An upright linear module hangs on a robot's arm, and its lower end is open around a bearing block. This part closes it, so that fingers and dropped screws stay away from the moving slider.

Measured from the module's centre line (x) and its back (z):

- the base's end is 90 wide and 37 deep, with M4 threads at x = −39, z = 5.5; x = 22, z = 8; and x = 39, z = 5.5;
- the front cover ends flush with the base. It is 88 wide and reaches z = 58 within x = ±31, sloping back to z = 55 at its edges;
- the bearing block, 81 wide, is flush with the base too. It fills most of the end behind the cover, up to z = 56, and has no threads there;
- tool plates travel in front of z = 62.

The module's end is 76 above the machine bed, and trays 60 high pass below it. The part rides on the arm, so keep it light. There is no load beyond a hand's push. Quantity: 500 a year.

A flat plate does this job, laser-cut from 5052-H32 and powder coated. At 90 × 58.5 × 3 mm it weighs about 40 g; steel of the same thickness would add some 80 g to the arm.

The outline follows the module's end. It is 90 mm wide and 58.5 mm deep, which covers the front cover by 0.5 mm and stays 3.5 mm behind the tool plates. The front corners slope back as the cover does.

Three 4.5 mm holes match the base's threads. All three lie near the back, because only the base offers threads. The front edge has no screws, but a push from below presses the plate against the bearing block and the cover, so 3 mm is ample.

With button heads 2.2 mm high, the plate takes 5.2 mm of the 16 mm between module and trays.

The model, in FreeCAD:

```python
"""Z foot plate, drawn flat: x is the brief's x, y is the brief's z, and z points down from the module's end at z = 0."""

import math

import FreeCAD as App
import Part
from FreeCAD import Vector

CLEAR = {3: 3.4, 4: 4.5, 5: 5.5, 6: 6.6}  # ISO 273, medium


def both(half):
    """A whole outline from its right half. A corner is (x, y) or (x, y, radius)."""
    return [*half, *[(-p[0], *p[1:]) for p in reversed(half)]]


Z_HALF, Z_TOP = 45, 58
Z_PORTS = [(-39, 5.5), (22, 8), (39, 5.5)]
Z_FOOT_T, Z_FOOT_OUTLINE = 3, both([(Z_HALF, 0, 2), (Z_HALF, 55.5, 3), (31, Z_TOP + 0.5)])


def corners(points):
    """Each corner of an outline as one point, or as the start, middle and end of its rounding."""
    for before, point, after in zip([points[-1], *points], points, [*points[1:], points[0]]):
        at, radius = Vector(*point[:2], 0), point[2] if len(point) > 2 else 0
        if not radius:
            yield [at]
            continue
        come, go = ((Vector(*p[:2], 0) - at).normalize() for p in (before, after))
        half = come.getAngle(go) / 2
        back = radius / math.tan(half)
        yield [at + come * back, at + (come + go).normalize() * (radius / math.sin(half) - radius), at + go * back]


def outline(points):
    bends = list(corners(points))
    edges = []
    for this, following in zip(bends, [*bends[1:], bends[0]]):
        if len(this) == 3:
            edges.append(Part.Arc(*this).toShape())
        if (following[0] - this[-1]).Length > 1e-6:
            edges.append(Part.LineSegment(this[-1], following[0]).toShape())
    return Part.Face(Part.Wire(edges))


def slab(points, low, high, holes=()):
    """Extrudes a plan along z. holes: (diameter, places)."""
    solid = outline(points).translated(Vector(0, 0, low)).extrude(Vector(0, 0, high - low))
    for d, places in holes:
        for x, y in places:
            solid = solid.cut(Part.makeCylinder(d / 2, high - low + 2, Vector(x, y, low - 1)))
    return solid


plate = slab(Z_FOOT_OUTLINE, 0, Z_FOOT_T, [(CLEAR[4], Z_PORTS)])

result = plate
Part.show(result)
```
